Please draw the short link that hangs a lifting platform on its swinging arms. Both ends turn on 16 mm pins, 44 mm apart. Each pin offers 14 mm between the face that holds it and its retaining ring.

The bushes are chosen: dry, flanged, 16 bore, 18 outside, 12 long, with a 24 × 1 mm flange towards the face that holds the pin. Allow about half a millimetre of play at each side. The platform's underside is 22 mm above the upper pin's centre.

The link leans about 5° either way over the stroke. It carries 1.6 kN with the cart centred and up to 6 kN when the vehicle brakes with it off centre, normally in compression, though a tilting load can pull on it. Four to a vehicle, 1,200 a year. Fitters shouldn't have to look for a top and a bottom.

The pins' 14 mm, less a 1 mm flange and two half-millimetre plays, leaves 12 mm. The link is therefore 12 mm plate, which also supports the bush over its length.

The outline is a plain slot shape, 30 mm wide with round ends. The 15 mm end radius stays 7 mm below the platform. It leaves 6 mm of wall round each bush, so even a 6 kN pull would give only 6,000 / ((30 − 18) × 12) = 42 MPa. Pressure on the bush is 31 MPa.

It is laser-cut from S355 and blackened. Both 18 mm eyes are reamed in a jig, because four links that differ in length would tilt or strain the platform. The eyes have a 1 mm chamfer on both faces, which clears the radius under the bush's flange. The link is the same either way up and either way round, so it has no top or bottom; only the bushes' flanges must face the arm.

The model, in OpenSCAD:

```openscad
// Lift link.

$fn = 96;

LINK = 44;
LINK_T = 12;
EYE = 30;
LINK_BUSH = 18;
LINK_BUSH_LEAD = 1;
eps = 0.01;

// Through holes along z.
module holes(points, d) {
    for (p = points)
        translate([p[0], p[1], -eps])
            cylinder(d = d, h = LINK_T + 2 * eps);
}

// Through holes for a fit, with a lead-in on each of the given faces; z = 0 is the underside.
module seats(points, d, faces, lead) {
    holes(points, d);
    for (p = points, z = faces)
        translate([p[0], p[1], z])
            mirror([0, 0, z == 0 ? 1 : 0])
                translate([0, 0, -lead])
                    cylinder(r1 = d / 2, r2 = d / 2 + lead + eps, h = lead + eps);
}

length = LINK;

difference() {
    linear_extrude(LINK_T)
        hull()
            for (x = [0, length])
                translate([x, 0])
                    circle(d = EYE);
    seats([[0, 0], [length, 0]], LINK_BUSH, [0, LINK_T], lead = LINK_BUSH_LEAD);
}
```
